Half of a drone's spray boom is held by a bracket that sits against two parallel aluminium tubes, 18 mm outside with a 1 mm wall and 30 mm apart between centres. Two of these parts per bracket, 800 a year in all, close round the tubes from the other side. From the midpoint between the tubes, the bracket's flat face stands 0.5 mm beyond their centre plane and has M4 threads level with the midpoint and 30 mm below it, outside the lower tube. The boom's weight in a 3 g landing makes about 4 N m, or some 70 N at each tube for each of these parts. The thin tubes must not be crushed, and spray wets the joint.

The part is a narrow jaw with two 18 mm grooves. I profile it from 7075 plate, so that both grooves are cut in one setting, and drill its two 4.5 mm screw holes in a jig. It is 63 mm long and 8 mm wide, and keeps 3 mm of metal behind each groove.

One screw passes between the tubes and grips both. The other lies outside the lower tube, and there a plain jaw would tip and squeeze that tube alone. The lower end therefore has a heel that stands only 0.15 mm off the bracket, while the rest of the jaw stands 1 mm off. The lower screw brings the heel down onto the bracket first, and further tightening loads the heel and not the tube.

The back corners are rounded to 2 mm, and the part is tumbled and anodised.

CAD program (CadQuery, mm):

```python
"""Boom saddle."""

import cadquery as cq

CLEAR = {3: 3.4, 4: 4.5, 5: 5.5}
CLAMP_GAP = 1
LEG_D = 18
BRACE_PITCH = 30
BRACKET_HOLES = (30, 36)
BRACKET_T = 12
BRACKET_SPAN = (-36, 27)
SADDLE_W = 8
SADDLE_HEEL = 15
HEEL_GAP = 0.15


def brace_jaw(way, width):
    """A jaw with a groove for each brace, on the outer (way 1) or inner side of them."""
    low, high = BRACKET_SPAN
    jaw = (
        cq.Workplane("XZ")
        .center(way * (BRACKET_T + CLAMP_GAP / 2) / 2, (low + high) / 2)
        .rect(BRACKET_T - CLAMP_GAP / 2, high - low)
        .extrude(width / 2, both=True)
        .edges("|Y")
        .edges(">X" if way > 0 else "<X")
        .fillet(2)
    )
    if way < 0:  # the lower screw draws the saddle's heel onto the bracket before its groove can yield
        heel = (
            cq.Workplane("XZ")
            .center(-HEEL_GAP, low + SADDLE_HEEL / 2)
            .rect(CLAMP_GAP, SADDLE_HEEL)
            .extrude(width / 2, both=True)
        )
        jaw = jaw.union(heel)
    grooves = (
        cq.Workplane("XZ")
        .rarray(1, BRACE_PITCH, 1, 2)
        .circle(LEG_D / 2)
        .extrude(width, both=True)
    )
    return jaw.cut(grooves)


screws = (
    cq.Workplane("YZ")
    .pushPoints([(0, s) for s in (0, -BRACKET_HOLES[0])])
    .circle(CLEAR[4] / 2)
    .extrude(2 * BRACKET_T, both=True)
)
saddle = brace_jaw(-1, SADDLE_W).cut(screws)

result = saddle
```
